Inside a robot's shoulder gearbox, this shaft takes up to 96 N m in service, at up to 500 rpm, from one wheel and hands it to the next through teeth of its own. Measured along it from the gearbox's mounting face, two taper roller bearings (20 × 47 × 15.25 mm) have their inner faces at 26 and 95 mm, the incoming wheel's 24 mm bore fills 26 to 50 mm with an 8 × 7 × 20 mm key, and the driven wheel (module 2, 90 teeth, 20°) runs at 67 to 91 mm, with its axis 107 mm away. Oil surrounds everything, at up to 68 °C, and 400 shafts are needed a year.

A centre distance of 107 mm leaves 17 teeth for this shaft, with a root of 29 mm. A separate pinion on a 24 mm seat would have 2.5 mm under its teeth, less than its keyway needs, so the teeth are cut into the shaft.

It is turned from 16MnCr5, keyseated, hobbed, case-hardened and ground. The hard case serves the flanks, and the core stays tough.

The wheel's seat is 24.04 mm, so the warmed wheel shrinks on and the key is a reserve. A 28 mm shoulder at 50 mm locates the wheel. Beside the 4 mm keyseat a 20 mm circle remains, which sees 16 × 96,000 / (π × 20³) = 61 MPa in torsion. The teeth run from 66 to 92 mm, 1 mm past the driven wheel at each end.

The part in build123d (millimetres):

```python
"""Fast shaft."""

import math
from build123d import *

EDGE = 0.5  # lead-in chamfers
TIGHT = -0.02  # in a housing or shaft: small bearing seat N7, keyseat P9
KEYS = {12: (4, 4, 2.5), 14: (5, 5, 3), 24: (8, 7, 4), 32: (10, 8, 5)}  # DIN 6885 by shaft: width, height, depth in the shaft
TAPERS = {"30204": (20, 47, 15.25, 12, 14, 0.35, 6.3, 14), "30205": (25, 52, 16.25, 13, 15, 0.37, 6.3, 16), "32004": (20, 42, 15, 12, 15, 0.37, 5.2, 15),
          "32008": (40, 68, 19, 14.5, 19, 0.37, 6.6, 22), "32918": (90, 125, 23, 18, 23, 0.34, 8.2, 32), "32924": (120, 165, 29, 23, 29, 0.35, 10.5, 32)}
SHOULDER_STAGES = (1.25, 19, 114, 0.08), (2, 17, 90, 0.05), (3, 17, 96, 0.04)  # 179 : 1
PINION = 1


def tip(module, count):
    return module * (count + 2)


def cone_seat(bore):
    """n5 under a taper roller bearing's cone."""
    return bore + (0.025 if bore <= 25 else 0.04)


def shrunk(bore):
    """A seat on which a warmed wheel carries twice its peak torque, before its key counts."""
    return bore + round(0.0018 * bore, 2)


def polar(radius, angle, centre=(0, 0)):
    return centre[0] + radius * math.cos(math.radians(angle)), centre[1] + radius * math.sin(math.radians(angle))


LEVELS = (26, 29, 63, 67, 91, 32, 50, 95)  # inner bearings, large wheel, middle wheel, first wheel, outer bearings
SHOULDER_KEYS = (LEVELS[3] + 14, LEVELS[0] + 12)


def spun(points, plane=Plane.XY):
    """Points (radius, z) revolved about a plane's z."""
    points = [p for k, p in enumerate(points) if math.dist(p, points[k - 1]) > 0.0001]
    return Solid.revolve(Face(Wire.make_polygon([(r, 0, z) for r, z in points])), 360, Axis.Z).moved(plane.location)


def stepped(start, steps, way, edge=EDGE):
    """The line along steps (diameter, end) or cones (diameter, end, diameter there), with every outside corner chamfered. way: 1 on a shaft, -1 in a bore."""
    line = []
    for k, (d, end, *cone) in enumerate(steps):
        r0, r1 = d / 2, (cone[0] if cone else d) / 2
        before = way * (r0 - steps[k - 1][-1 if len(steps[k - 1]) > 2 else 0] / 2) if k else r0
        after = way * (r1 - steps[k + 1][0] / 2) if k + 1 < len(steps) else r1
        line += [(r0 - way * edge, start), (r0, start + edge)] if r0 and before > edge and not cone else [(r0, start)]
        line += [(r1, end - edge), (r1 - way * edge, end)] if r1 and after > edge and not cone else [(r1, end)]
        start = end
    return line


def turned(start, outside, bore=None, edge=EDGE):
    add(spun(stepped(start, outside, 1, edge) + stepped(start, bore or [(0, outside[-1][1])], -1, edge)[::-1]))


def keyseat(d, middle, length):
    add(make_key(d, length, TIGHT).moved(Pos(0, 0, middle)), mode=Mode.SUBTRACT)


def flank(module, count, play, radius):
    """Half the angle that a 20 degree involute tooth takes at a radius. Each gear gives half the play."""
    pressure = math.radians(20)
    roll = math.acos(min(1, module * count / 2 * math.cos(pressure) / radius))
    return math.degrees((math.pi / 2 - play / 2 / module) / count + math.tan(pressure) - pressure - math.tan(roll) + roll)


def toothed(stage, gear, start, end):
    """Cuts the gaps of a spur stage's pinion or wheel, which has a tooth on +x."""
    module, count, play = stage[0], stage[gear], stage[3]
    root, top = module * (count / 2 - 1.25), module * (count / 2 + 1.05)
    low = max(root, module * count / 2 * math.cos(math.radians(20)))
    flare = math.degrees(0.2 * module / root) * (low > root + 0.5 * module)  # the hob leaves a pinion's teeth wider at the root
    spans = 6 if count < 30 else 2  # each arc of a flank takes two
    radii = [low + (top - low) * (k / spans) ** (2 if low > root else 1) for k in range(spans + 1)]
    edges = []
    for k in range(count):
        point = lambda r, way, tooth=k: (*polar(r, 360 * tooth / count + way * (flank(module, count, play, r) + flare * (r == root))), start)
        for way in (-1, 1):
            edges += [Edge.make_three_point_arc(*[point(r, way) for r in radii[i:i + 3]]) for i in range(0, spans, 2)]
            foot = [point(r, way) for r in (root, root + 0.3 * module, low)] if flare else [point(root, way), point(low, way)] * (low > root)
            edges += [Edge.make_line(a, b) for a, b in zip(foot, foot[1:])]
        edges += [Edge.make_line(point(top, -1), point(top, 1)), Edge.make_line(point(root, 1), point(root, -1, k + 1))]
    gaps = Face(Wire.make_circle(top + 0.2, Plane.XY.offset(start)), [Wire(edges)])
    add(Solid.extrude(gaps, (0, 0, end - start)), mode=Mode.SUBTRACT, clean=False)


def pinion_shaft(stage, bearing, levels, steps, teeth, seat, key_at):
    bore, _, width = TAPERS[bearing][:3]
    with BuildPart() as part:
        turned(levels[0] - width + 1, [(cone_seat(bore), levels[0]), *steps, (cone_seat(bore), levels[7] + width - 1)])
        keyseat(seat, key_at, 20)
        toothed(stage, PINION, *teeth)
    return part.part


def make_key(d, length, fit=0):
    width, height, depth = KEYS[d]
    with BuildPart() as part:
        with BuildSketch(Plane.YZ.offset(d / 2 - depth)):
            SlotOverall(length + fit, width + fit, rotation=90)
        extrude(amount=height)
    return part.part


z = LEVELS

result = pinion_shaft(SHOULDER_STAGES[1], "30204", z, [(shrunk(24), z[6]), (28, z[3] - 1), (tip(*SHOULDER_STAGES[1][:2]), z[4] + 1), (28, z[7])], (z[3] - 1, z[4] + 1), 24, SHOULDER_KEYS[1])
```
